- Locks a small proximity switch after its sensing gap has been set.
- Datum: outer face of the washer under it.
- Switch: stainless, thread M5 x 0.5, which stands 8.9 mm out from the washer. The cable leaves at the outer end and carries a plug too big to pass, so the nut goes on over the sensing end.
- Washer: 5.3 mm bore, 10 mm outside.
- Round the washer: a level recess, 10.2 mm wide from top to bottom. Below it the vise's side slopes outward: it stands 2.7 mm out from the washer's face at the recess's edge, 5.1 mm below the switch's axis, and 5.5 mm out at 10 mm below the axis. Above, the side falls back and leaves room for a spanner.
- It must be tightened with an ordinary small spanner, and loosened again for resetting.
- Light clamping load; coolant and chips.
- 1,200 a year.

Fine stainless threads tend to seize against each other, and this nut has to come loose again. Brass avoids that and turns quickly from hexagon bar, so little is left to machine. Nickel plating protects it from coolant.

The hexagon is 8 mm across flats, a common spanner size, and its 9.2 mm corners stay within the 10 mm washer. It is 8 mm long, with bevelled outer corners.

The thread runs through the whole nut. That gives sixteen turns of the 0.5 mm pitch, and still leaves 0.9 mm of the switch's thread free for trimming.

The length is there for the spanner. A hexagon 2.3 mm thick would end 0.4 mm short of the recess's lower edge, and the spanner's head would strike the slope before it was on the flats. At 8 mm, an open spanner held from above, its head reaching no more than 10 mm below the axis, grips the outer 2.5 mm clear of the slope.

The model, in FreeCAD:

```python
"""Lock nut."""

import math
import FreeCAD as App
import Part
from FreeCAD import Vector

SENSOR_D = 5
NUT_AF = 8
NUT_T = 8  # a spanner grips the outer end, clear of the vise's slope
NUT_BEVEL = 0.5

corner = NUT_AF / math.sqrt(3)
points = [
    Vector(corner * math.cos(math.radians(a)), corner * math.sin(math.radians(a)), 0)
    for a in range(0, 360, 60)
]
nut = Part.Face(Part.makePolygon(points + points[:1])).extrude(Vector(0, 0, NUT_T))

# 45 degree cone that bevels the corners at the outer end
bevel = Part.makeCone(corner - NUT_BEVEL + NUT_T, corner - NUT_BEVEL, NUT_T)
bevel.rotate(Vector(0, 0, 0), Vector(0, 0, 1), 30)  # seam over a flat, clear of the corners
nut = nut.common(bevel)

nut = nut.cut(Part.makeCylinder(SENSOR_D / 2, NUT_T + 2, Vector(0, 0, -1)))

result = nut
Part.show(result)
```
